Along each side of an optical module's metal case, the joint between trough and lid has to conduct so that 10 Gb/s circuits don't radiate through it. The trough has a shelf 1.2 mm wide and the lid a rib 0.6 mm thick that stops 0.8 mm above it. Measured from the host's stop face and the case's middle, the rib's centre line runs 5.05 mm out from x -47.65 to -45.1, 6.3 mm out from -43.85 to -26.4 and 7.9 mm out from -24.8 to -8.6, with slanted links. Small hooks hold the lid down, so the seals of both sides together should push with no more than about 25 N, at 0 to 70 °C; 400,000 pieces are needed a year.

The force limit settles the material. The two seals are about 80 mm long together, so each millimetre may push with only 0.3 N. I choose silicone filled with nickel-graphite at a soft Shore 30 A; the force is an estimate until a sample is pressed.

The section is 0.7 mm wide and 1.0 mm high. In the 0.8 mm gap it is squeezed by a fifth, enough to follow small errors in the castings. It then swells to about 0.88 mm, which the shelf has room for.

The bead is moulded to the rib's path, with bends of 1.3 mm radius on its centre line, so it lies on the shelf without being stretched round the corners. The mould parts half way up the height, which keeps flash off the two faces that must make contact. Its section is the same above and below, so one moulding turned over serves the other side.

CAD program (CadQuery, mm):

```python
"""Seam gasket."""

import math

import cadquery as cq

SEAM_PATH = [(-48.95, 5.05), (-45.1, 5.05), (-43.85, 6.3), (-26.4, 6.3), (-24.8, 7.9), (-6.05, 7.9)]  # the line that the lid's rib follows; the bead stops short of both its ends
SEAM_R = 1.3
LAP_END = -8.6
BEAD_W = 0.7
BEAD_H = 1
BEAD_PATH = [(SEAM_PATH[0][0] + SEAM_R, SEAM_PATH[0][1]), *SEAM_PATH[1:-1], (LAP_END, SEAM_PATH[-1][1])]


def side(path, offset):
    """One side of the strip, with sharp corners at its 45 degree bends."""
    shift = offset * math.tan(math.radians(22.5))
    (x0, y0), *bends, (x1, y1) = path
    return [(x0, y0 + offset), *[(x - shift, y + offset) for x, y in bends], (x1, y1 + offset)]


def edges_at(body, points):
    """The upright edges that stand on the given points."""
    return body.edges("|Z").filter(
        lambda e: any(math.hypot(e.Center().x - x, e.Center().y - y) < 0.001 for x, y in points)
    )


upper = side(BEAD_PATH, BEAD_W / 2)
lower = side(BEAD_PATH, -BEAD_W / 2)

# the path bends up at its 1st and 3rd corners, and back level at the 2nd and 4th
inner = [upper[1], lower[2], upper[3], lower[4]]
outer = [lower[1], upper[2], lower[3], upper[4]]

gasket = cq.Workplane("XY").polyline(upper + lower[::-1]).close().extrude(BEAD_H / 2, both=True)
gasket = edges_at(gasket, inner).fillet(SEAM_R - BEAD_W / 2)
gasket = edges_at(gasket, outer).fillet(SEAM_R + BEAD_W / 2)

result = gasket
```
